The control cabinet of a storage crane has a front that leans back by 16 degrees in its upper half. This door closes that half and carries the operator's controls.

- The opening's front is 640 mm wide and 850 mm long on the slope. Its lower edge is 1,655 mm above the floor. The door shuts on a 24 mm wide flange at each side, and on a wedge seal on top of the lower door.
- The operator stands on a step in front of the cabinet, 555 mm above the floor.
- Two friction hinges hold 6 Nm each. They sit on the left side, 130 and 710 mm above the door's lower edge, with M4 screws 30 mm above and below each middle, 13 mm behind the door's face. The door must stay open at any angle.
- It carries an emergency stop, a main switch, two key selectors and two quarter-turn locks, all for 22.5 mm holes. The locks' 52 mm cams catch behind the right side's flange.
- It also carries a grip with M4 screws 96 mm apart, and an M6 earth stud.
- Dusty, dry hall.
- 40 a year.

A shallow tray makes a stiff door from thin sheet: 2 mm DC01, laser-cut, with a 20 mm flange bent on all four sides. It is powder-coated except round its earth stud. At 640 x 842 mm it leaves about 8 mm of the slope free for the joints above and below.

Alone, the tray doesn't keep dust out: its sides shut metal on metal, its corners are open by over 5 mm, and a slit of nearly 2 mm stays under the cabinet's roof. So it gets self-adhesive strips of soft sponge rubber after coating: one 15 mm wide and 20 mm thick along the inside of each side flange and 3 mm clear of it, where the shut door leaves 18 mm, and one 15 mm wide and 5 mm thick on top of the upper flange, 2 mm over its rear edge, to press on the roof's edge. The side strips run on to the upper and lower flanges, 4 mm past each end of their own, and the top one runs the door's full 640 mm. A plug of the same rubber, also 20 mm thick, fills each open corner. The wedge seal stops 6 mm short of each side, so the two lower plugs also reach 5 mm below the door. The lower door's designer is asked to plug that door's upper corners flush, for these to press on. The designer of the cabinet's sides is asked to close the slots that their flanges leave, 3 mm wide under the roof and 5 mm where the slope begins.

Because the front leans, the door's weight tries to swing it. With its controls it comes to about 10 kg, so 10 x 9.81 x 0.32 x sin 16° gives roughly 9 Nm. The hinges hold 12.

The left flange takes the hinges' clinch nuts. The locks sit 65 mm from the right edge, so that their cams reach 11 mm behind the side's flange, at heights of 280 and 615 mm. The emergency stop and main switch are only 100 mm up, about 1.75 m above the floor. That is 1.2 m above the step, and easy to reach from it. The selectors, used less, are at 335 mm.

CAD program (OpenSCAD, mm):

```openscad
// Upper door.

$fn = 96;
eps = 0.01;

function grid(us, vs) = [for (u = us, v = vs) [u, v]];
function both(size, middle = 0) = [middle - size, middle + size];

CAB_W = 640;
CAB_T = 2;
DOOR_DEPTH = 20;
UPPER_DOOR_H = 842;
HINGE_AT = [130, 710];
HINGE_BOLTS = 13;  // from the door's face
HINGE_PITCH = 30;
UPPER_LOCKS = grid([255], [280, 615]);
UPPER_GRIP = [228, 160];
DOOR_STUD = [-250, 420];
SELECTORS = grid([-85, 40], [335]);
STOP_AT = [-130, 100];
MAIN_AT = [-10, 100];
CONTROL_HOLE = 22.5;
STUD_HOLE = 6;
CLINCH_HOLE = 5.4;
EDGE_BREAK = 0.3;  // brushed onto cut edges that a hand meets

half = CAB_W / 2;

function arc(centre, r, from, to, steps = $fn / 4) =
    [for (i = [0 : steps]) let (a = from + (to - from) * i / steps)
        centre + r * [cos(a), sin(a)]];

// The section of a bent flange: x points out of the sheet, y along the leg.
// The inside radius is t, and the rim's edges are broken.
module folded(t, leg, size) {
    polygon(concat(
        [[-1, 0]],
        arc([0, 2 * t], 2 * t, -90, 0),
        [[2 * t, leg - size], [2 * t - size, leg], [t + size, leg], [t, leg - size]],
        arc([0, 2 * t], t, 0, -90),
        [[-1, t]]
    ));
}

// A sheet in (x, z) with a flange on each edge; the flanges stop short of the corners.
module tray(width, height, t, leg) {
    flat = [
        [-width / 2 + 2 * t, 2 * t],
        [width / 2 - 2 * t, 2 * t],
        [width / 2 - 2 * t, height - 2 * t],
        [-width / 2 + 2 * t, height - 2 * t]
    ];

    translate([flat[0][0], 0, flat[0][1]])
        cube([width - 4 * t, t, height - 4 * t]);

    for (k = [0 : 3]) {
        a = flat[k];
        b = flat[(k + 1) % 4];
        translate([a[0], 0, a[1]])
            rotate([0, 90 - 90 * k, 0])
                translate([0, 0, t])
                    linear_extrude(height = norm(b - a) - 2 * t)
                        folded(t, leg, EDGE_BREAK);
    }
}

// Holes through the door's face.
module face_holes(diameter, points) {
    for (p = points)
        translate([p[0], -eps, p[1]])
            rotate([-90, 0, 0])
                cylinder(d = diameter, h = CAB_T + 2 * eps);
}

// Holes through the door's face, with both edges broken.
module broken_holes(diameter, points, size) {
    r = diameter / 2;
    for (p = points)
        translate([p[0], 0, p[1]])
            rotate([-90, 0, 0])
                rotate_extrude()
                    polygon([
                        [0, -eps],
                        [r + size + eps, -eps],
                        [r, size],
                        [r, CAB_T - size],
                        [r + size + eps, CAB_T + eps],
                        [0, CAB_T + eps]
                    ]);
}

// Holes through the flange on -x.
module hinge_holes(diameter) {
    for (z = HINGE_AT, dz = both(HINGE_PITCH))
        translate([-half - eps, HINGE_BOLTS, z + dz])
            rotate([0, 90, 0])
                cylinder(d = diameter, h = CAB_T + 2 * eps);
}

// Its face lies at y = 0, and its hinges are on -x.
module door(height, controls, grip) {
    difference() {
        tray(CAB_W, height, CAB_T, DOOR_DEPTH);
        broken_holes(CONTROL_HOLE, controls, EDGE_BREAK);
        face_holes(STUD_HOLE, [DOOR_STUD]);
        face_holes(CLINCH_HOLE, grid([grip[0]], both(48, grip[1])));
        hinge_holes(CLINCH_HOLE);
    }
}

// The sponge rubber strips and corner plugs, stuck on after coating, aren't drawn
door(UPPER_DOOR_H, concat(UPPER_LOCKS, SELECTORS, [STOP_AT, MAIN_AT]), UPPER_GRIP);
```
